A mower's hood ends in a rolled steel panel between two flat side sheets. Small fixings inside the roll must let each side sheet be screwed to it from outside, where no hand can hold a nut.

- Datum: the axis of the roll. The panel is 2 mm thick, with an inner radius of 109 mm.
- The side sheet is 2 mm thick and stands square to the axis, at the panel's end.
- It has 5.5 mm holes for M5 screws at a radius of 100 mm, two on each side.
- The screws are 12 mm long under the head.
- Load: the hood's shaking, and a knock of some 200 N at one screw.
- 800 a year.

With no access for a nut, the thread must be in the fixing itself. I use 8 mm S235 plate: an M5 screw gets 8 mm of thread, more than one and a half diameters, and its tip stands out 2 mm behind.

The lug is a piece of a ring, from radius 90 to 109 mm over 14°. Its outer edge has the panel's own inner radius, so it lies against the roll along its full 27 mm and can be welded there without a gap. The M5 hole at 100 mm leaves 6.5 mm of steel toward the panel and 7.5 mm inward.

A laser cuts the outline, and the hole is then drilled and tapped in a jig. The lug is the same on both faces, so one part fits all four places. It is coated together with the panel, with the thread masked.

The part in CadQuery (millimetres):

```python
"""Tail lug."""

from math import cos, radians, sin
import cadquery as cq

SHEET = 2
TAIL_R = 125
HOOD_RAIL_H = 14
TAIL_LEVEL = TAIL_R - HOOD_RAIL_H
TAIL_LUG_R = 100
TAIL_LUG_T = 8


def polar(r, angle, centre=(0, 0)):
    return centre[0] + r * cos(radians(angle)), centre[1] + r * sin(radians(angle))


def sector(inner, outer, start, end):
    middle = (start + end) / 2
    return (
        cq.Workplane("XY")
        .moveTo(*polar(inner, start))
        .lineTo(*polar(outer, start))
        .threePointArc(polar(outer, middle), polar(outer, end))
        .lineTo(*polar(inner, end))
        .threePointArc(polar(inner, middle), polar(inner, start))
        .close()
    )


outline = sector(TAIL_LUG_R - 10, TAIL_LEVEL - SHEET, -7, 7)
t = TAIL_LUG_T
holes = [(TAIL_LUG_R, 0, 5)]

result = outline.extrude(t)
for x, y, d in holes:
    result = result.cut(cq.Workplane("XY").center(x, y).circle(d / 2).extrude(t))
```
